Between two links of our robot arm there is a slot all round, through which a spanner reaches the coupling screws. Once they are tight, something must bridge this slot and carry a rubber band.

Zero is the housing's side face. The slot runs from 0 to 6 mm. A flange with a rim of 108.94 mm fills its first millimetre. Beyond that are only screw heads, which reach out to 106 mm diameter. The links on both sides are 113.4 mm across. The face at 6 mm turns past the flange by ±175° at up to 150°/s. The band presses inward from outside.

It has to go on and come off with the arm assembled, by hand. Splashes occur. 300 a year, please.

The bridge must be stiff enough to keep the band off the screw heads, slide on a turning face, and open sideways. Acetal does all three, as it is springy and slides dry. A closed ring could not be fitted to an assembled arm, so this one is slit over 2°, about 1.9 mm.

It starts as a laser-cut strip, bent hot over a form. Turning would waste a large tube for a ring with 0.8 mm of wall.

The inside is 109 mm, so it closes on the flange's rim and stays clear of the 106 mm screw heads. At 0.8 mm thick it can even be opened flat: the strain is 0.4 / 54.9 = 0.7%. It also leaves most of the slot's depth to the band. The width of 5.8 mm leaves 0.2 in the slot, so the moving face is not clamped.

CAD program (CadQuery, mm):

```python
"""Large sliding ring."""

import cadquery as cq

RING_T = 0.8
BAND_W = 5.8
RING_SLIT = 2

pilot = 109

# A ring that is open over so many degrees.
result = (
    cq.Workplane("XZ")
    .moveTo(pilot / 2, 0)
    .rect(RING_T, BAND_W, centered=False)
    .revolve(360 - RING_SLIT, (0, 0, 0), (0, 1, 0))
)
```
